A seismometer sinks to the sea floor on an anchor frame that is left there. This bar is one of the frame's two cross members and carries a ballast weight.

Datum: the bar's middle.
- Two round long bars, Ø22.2, cross on top of it at right angles, 270 mm to either side.
- Each crossing is held by two M8 U-bolts that wrap this bar from below. Their legs are 30.2 mm apart, centre to centre.
- A steel ballast, Ø95 × 300, is fixed along its middle, with its axis 46 mm to one side and 36.5 mm higher.
- On a hard landing the ballast tries to roll round the bar's axis with an estimated 210 N m. It must not turn.
- The frame may be 1,200 mm wide. Bent ends after landing are acceptable.
- Some weeks in sea water, never recovered, so cost counts.
- 60 a year.

The bar is thrown away on every dive, so it is plain S235 round, sawn to 1,010 mm, welded to its ballast and painted. The U-bolts leave 30.2 − 8 = 22.2 mm between their legs, which sets the diameter at 7/8 inch. The ends reach 224 mm beyond the long bars and give the frame a wide stand.

Two round bars clamped crosswise touch at a point, and only friction would stop the ballast from rolling. So a flat, 3 mm deep and 15.9 mm long, is milled at each crossing. At that depth the long bar is 15.2 mm wide, so it drops in and rests on the floor of the flat, which is 15.2 mm across. To roll, the bar must lift the joint over an edge 7.6 mm from the middle. Against 210 N m that takes 210,000 / (2 × 7.6) = 13.8 kN a crossing, or 3.5 kN for each of the four U-bolt legs. The flats also fix the long bars' spacing.

The part in build123d (millimetres):

```python
"""Cross bar. Its length runs along Z, from the middle; its top, with the flats, faces -Y."""

from math import cos, radians, sin
from build123d import *

BAR_D = 22.225  # 7/8 inch round
CROSS_L = 1010
CROSS_FLAT_W, CROSS_FLAT_DEPTH = 15.875, 3  # the long bars are clamped on these flats, which key the ballast against rolling
LONG_Y = 270
DOWN = (Align.CENTER, Align.CENTER, Align.MAX)


def polar(r, angle):
    return r * cos(radians(angle)), r * sin(radians(angle))


def facing(origin, z_dir, x_dir=None):
    return Plane(origin, x_dir=x_dir, z_dir=z_dir).location


def radial(r, angle, z=0):
    """On a round piece's skin, with Z outward."""
    return facing((*polar(r, angle), z), (*polar(1, angle), 0), (0, 0, 1))


with BuildPart() as bar:
    Cylinder(BAR_D / 2, CROSS_L)
    with Locations(*[radial(BAR_D / 2, -90, j * LONG_Y) for j in (-1, 1)]):  # the welding jig clocks the bar by them too
        Box(CROSS_FLAT_W, BAR_D, CROSS_FLAT_DEPTH, align=DOWN, mode=Mode.SUBTRACT)

result = bar.part
```
